The top of a lift table, 1,850 mm square, is made in two halves that join along the middle. This job is one half, and 48 are needed a year.

From the middle of the joint:
- The half reaches 925 mm out and 925 mm to each side. Its twin lies across the joint, and the top must be flat and carry load over it.
- A sliding support rises through an opening of 560 mm outward by 620 mm sideways, centred 570 mm out.
- Steel tubes under the plate carry it. Near the table's middle they leave free strips up to 110 mm wide.
- A load of 49 kN may stand there on a foot 300 mm square.
- People reach over the table's edge and into the opening.
- Both halves should come from one drawing.

The foot presses with 49 kN / (300 × 300) = 0.54 MPa. A strip 110 mm wide, held at both edges, then bends with 550 N mm per millimetre of length. In 10 mm plate that is 33 MPa, so S355 of this thickness has ample reserve there. It also serves as the top flange of the welded table.

I cut the plate by laser, with the opening in the same pass. Inside and outside corners have a 3 mm radius.

The edge at the joint is bevelled by 4 mm on both faces. That leaves a 2 mm land to butt the halves together, and the weld fills from above and below and can be dressed flat.

All other edges are broken by 0.5 mm on both faces, for hands. The half is symmetrical about its middle line, so the twin is the same piece turned by 180°.

CAD program (CadQuery, mm):

```python
"""Table plate."""

import cadquery as cq

EDGE_BREAK = 0.5  # on cut edges that a hand meets
TABLE_W = 1850
TABLE_T = 10
SEAM_BEVEL = 4  # the top is two plates, bevelled on both faces and butt welded along the middle
RECESS_X, RECESS_W, RECESS_L = 570, 560, 620


window = (
    cq.Workplane("XY", origin=(RECESS_X, 0, 0))
    .box(RECESS_W, RECESS_L, TABLE_T)
    .edges("|Z")
    .fillet(3)
)

result = (
    cq.Workplane("XY")
    .box(TABLE_W / 2, TABLE_W, TABLE_T, centered=(False, True, True))
    .edges("|Z and >X")
    .fillet(3)
    .cut(window)
    .edges("|Y and <X")
    .chamfer(SEAM_BEVEL)
    # The edges of the plate's outline and window, on both faces.
    .faces("|Z")
    .edges()
    .filter(lambda edge: edge.Center().x > 2 * SEAM_BEVEL)
    .chamfer(EDGE_BREAK)
)
```
